Inside a small crank-driven automaton, this arm rides on a cam and lifts a push rod; we need 6,000 a year, two per product. It swings on a fixed 3 mm rod between collars whose faces are 10.6 mm apart. Taking that pivot as datum, the camshaft lies 33 mm behind and 20 mm below. One arm rides on a three-lobed cam that touches it as far as 45 mm from the pivot, the other on a round one. The push rod, 3 mm thick, stands on top 38 mm behind the pivot and up to 2.5 mm off the arm's middle.

The arm swings about 10 degrees and must fall back by its own weight. If a child holds the figure, the cam can press with about 17 N. The box ends 69 mm behind the pivot, and its lid is 16.5 mm above.

A straight stick does this job, because cam and rod both want a flat face. It is pine, sawn from a 10 × 8 mm strip with the grain along its length. The 10 mm width leaves 0.3 mm to each collar and still holds the whole foot of the off-centre rod.

The arm is 68 mm long with the pivot 5.5 mm from one end, so it reaches 62.5 mm back. The cam needs 45 of that; the rest only adds weight for the return.

With 17 N from the cam about 31 mm out and the rod held at 38, the bending moment is about 100 N mm. The section modulus is 10 × 8² / 6 = 107 mm³, so the stress stays near 1 N/mm².

The pivot hole is 3.4 mm, loose on its rod, with a lead-in for threading. Both arms are the same piece.

The model, in OpenSCAD:

```openscad
// Lever.

$fn = 96;

PIN_RUN = 3.4;  // drill for a running pin
EDGE = 0.5;  // tumbled edges
LEAD = 0.3;  // lead-in on holes
STRIP_W = 10;  // the strip that the lever is cut from
STRIP_T = 8;
LEVER_L = 68;
LEVER_NOSE = 5.5;
eps = 0.01;

// Box centred on the origin, with all its edges rounded.
module tumbled_box(size, r) {
    hull()
        for (x = [-1, 1], y = [-1, 1], z = [-1, 1])
            translate([x * (size[0] / 2 - r), y * (size[1] / 2 - r), z * (size[2] / 2 - r)])
                sphere(r);
}

// Hole with a lead-in, drilled down from the origin.
module socket(d, depth) {
    translate([0, 0, -depth])
        cylinder(d = d, h = depth + eps);
    translate([0, 0, -LEAD])
        cylinder(r1 = d / 2, r2 = d / 2 + LEAD + eps, h = LEAD + eps);
}

difference() {
    translate([0, LEVER_L / 2 - LEVER_NOSE, 0])
        tumbled_box([STRIP_W, LEVER_L, STRIP_T], EDGE);
    translate([STRIP_W / 2, 0, 0])
        rotate([0, 90, 0])
            socket(PIN_RUN, STRIP_W + eps);
}
```
